Eight hoses arch over the elbow of a hydraulic arm, four on each side of its middle. As the elbow works they could slide across and rub. A small guard has to stand up in the middle and stop the nearer four.

- Mounts on the flat top of a steel tube, 50 mm wide, with two M5 threads 14 mm apart on its centre line. The tube's wall is 5 mm; the screws are M5 × 10.
- In the arm's usual pose that face slopes at 53° to the horizontal, and the guard should then stand plumb.
- The nearer hoses pass 85 to 105 mm beyond the upper screw, measured along the face. The gap between the two groups is about 95 mm.
- Load: a hose leaning on it; a knock must not break it.
- Oil mist and dust.
- 25 a year.

To stand plumb on a face at 53°, the guard must rise from it by 90 − 53 = 37°. One bend in a strap does that, so it is laser-cut from 4 mm S235, bent once and zinc plated. Mild steel bends under a knock and can be bent back.

The free leg is 125 mm long. It reaches 100 mm along the face from the bend, and the bend lies 14 mm past the upper screw, so it crosses the hoses' path. At 28 mm wide it leaves over 30 mm to the hoses on each side, and they touch it only when they stray. But a hose that leans on a square, laser-cut edge while the elbow works can be worn through. So all edges of the free leg, its end included, are rounded to at least 1 mm before the strap is bent and plated. The rounding runs on along the foot's sides.

The foot is 36 mm long, with two 5.5 mm holes. Through 4 mm of strap, an M5 × 10 screw still fills the tube's 5 mm wall. Two screws keep it from turning.

CAD program (FreeCAD, mm):

```python
"""Hose stay, drawn with its foot level: the tube's face is z = 0, the bend lies at x = 0, and +X runs up the slope."""

import math
import FreeCAD as App
import Part
from FreeCAD import Vector

BOOM_LEAN = 12.5
ELBOW_ANGLE = 49.5  # between boom and forearm
STAY_L = 125
STAY_SCREWS = [(-28, 0), (-14, 0)]
STAY_FOOT = 36
STAY_EDGE_R = 1  # at least, and before bending and plating: hoses lean on these edges
STRAP_T = 4
CLEAR = {3: 3.4, 4: 4.5, 5: 5.5, 6: 6.6, 8: 9, 10: 11, 12: 13.5, 16: 17.5}


def polar(radius, angle):
    return Vector(radius * math.cos(math.radians(angle)), 0, radius * math.sin(math.radians(angle)))


FOREARM_SLOPE = ELBOW_ANGLE - BOOM_LEAN


def make_hose_stay():
    inner_r = STRAP_T
    outer_r = inner_r + STRAP_T
    centre = Vector(-outer_r * math.tan(math.radians(FOREARM_SLOPE / 2)), 0, outer_r)

    # both sides of the strip, each from the foot's end to the free end
    under = [Vector(-STAY_FOOT, 0, 0)]
    under += [centre + polar(outer_r, a - 90) for a in (0, FOREARM_SLOPE / 2, FOREARM_SLOPE)]
    under.append(polar(STAY_L, FOREARM_SLOPE))
    over = [Vector(-STAY_FOOT, 0, STRAP_T)]
    over += [centre + polar(inner_r, a - 90) for a in (0, FOREARM_SLOPE / 2, FOREARM_SLOPE)]
    over.append(under[-1] + polar(STRAP_T, FOREARM_SLOPE + 90))

    section = Part.Wire([
        Part.LineSegment(under[0], under[1]).toShape(),
        Part.Arc(under[1], under[2], under[3]).toShape(),
        Part.LineSegment(under[3], under[4]).toShape(),
        Part.LineSegment(under[4], over[4]).toShape(),
        Part.LineSegment(over[4], over[3]).toShape(),
        Part.Arc(over[3], over[2], over[1]).toShape(),
        Part.LineSegment(over[1], over[0]).toShape(),
        Part.LineSegment(over[0], under[0]).toShape(),
    ])
    stay = Part.Face(section).translated(Vector(0, -14, 0)).extrude(Vector(0, 28, 0))

    # the free leg's; it runs on round the bend and along the foot
    stay = stay.makeFillet(STAY_EDGE_R, [e for e in stay.Edges if e.CenterOfMass.x > 10])

    for x, y in STAY_SCREWS:
        stay = stay.cut(Part.makeCylinder(CLEAR[5] / 2, STRAP_T + 2, Vector(x, y, -1)))
    return stay


result = make_hose_stay()
Part.show(result)
```
